- Holds the round front window of a diving camera vehicle in its housing, and can be taken off to change the glass.
- Datum: front face of the glass, on its axis; forward is positive.
- Glass: 60 mm across. A rubber gasket, 65 x 55 x 1 mm, lies on it and is to be squeezed by 0.2 mm.
- Housing: M67 x 1 internal thread from 1.2 to 6.8 mm; its front face, 70 mm across, lies at 6.8 mm.
- View: leaves the glass within a 20 mm radius and opens at 47° to the axis. Nothing may stand in it.
- Room: a fixed collar of 70.6 mm bore surrounds the front.
- Load: gas inside can reach 0.7 bar before a valve opens, which pushes the glass out with 200 N. Water pressure pushes it in.
- Salt water; 3,000 needed yearly.

The squeeze on the gasket should not depend on how hard someone tightens the ring. A shoulder therefore stops on the housing's front face, and the back face lies 6.0 mm behind it. That leaves 0.8 mm for the 1 mm gasket.

It is turned and threaded from 6061 tube and hard anodised against salt water. A relief groove behind the shoulder lets the thread run out, so the shoulder seats fully.

The opening flares from 27.2 mm radius at the back to 33.7 mm at the nose, 11.2 mm ahead of the glass. The view is there 20 + 11.2 x tan 47° = 32 mm in radius, so it passes. The outside is 70 mm, level with the housing and 0.3 mm clear of the collar all round.

Four round notches in the flare take a pin spanner. They leave 0.95 mm of wall at the relief groove.

The part in CadQuery (millimetres):

```python
"""Bezel. z runs forward, and the front face of the glass, the brief's datum, lies at z = 171.5."""

import cadquery as cq

WINDOW_T = 6
WINDOW_SEAT = 165.5
CUP_FRONT = 178.3
BEZEL_THREAD = 67
NOSE = 182.7
GASKET_T = 1
GASKET_SQUEEZE = 0.2
BEZEL_BACK = WINDOW_SEAT + WINDOW_T + GASKET_T - GASKET_SQUEEZE
BEZEL_OUTSIDE = [(32.8, BEZEL_BACK), (BEZEL_THREAD / 2, 173), (BEZEL_THREAD / 2, CUP_FRONT), (35, CUP_FRONT), (35, 182.3), (34.6, NOSE)]
BEZEL_INSIDE = [(27.2, BEZEL_BACK), (27.2, 173), (33.7, NOSE)]
BEZEL_RELIEF = (32.75, 33.6, 177.55, 1.5)
BEZEL_NOTCH_D, BEZEL_NOTCH_R, BEZEL_NOTCH_FLOOR = 6.4, 28.6, 174.5


def groove(inner, outer, middle, width):
    return (
        cq.Workplane("XY", origin=(0, 0, middle - width / 2))
        .circle(outer)
        .circle(inner)
        .extrude(width)
    )


blank = (
    cq.Workplane("XZ")
    .polyline([*BEZEL_OUTSIDE, *BEZEL_INSIDE[::-1]])
    .close()
    .revolve(360, (0, 0, 0), (0, 1, 0))
    .cut(groove(*BEZEL_RELIEF))
)

notches = (
    cq.Workplane("XY", origin=(0, 0, BEZEL_NOTCH_FLOOR))
    .polarArray(BEZEL_NOTCH_R, 0, 360, 4)
    .circle(BEZEL_NOTCH_D / 2)
    .extrude(20)
)

result = blank.cut(notches)
```
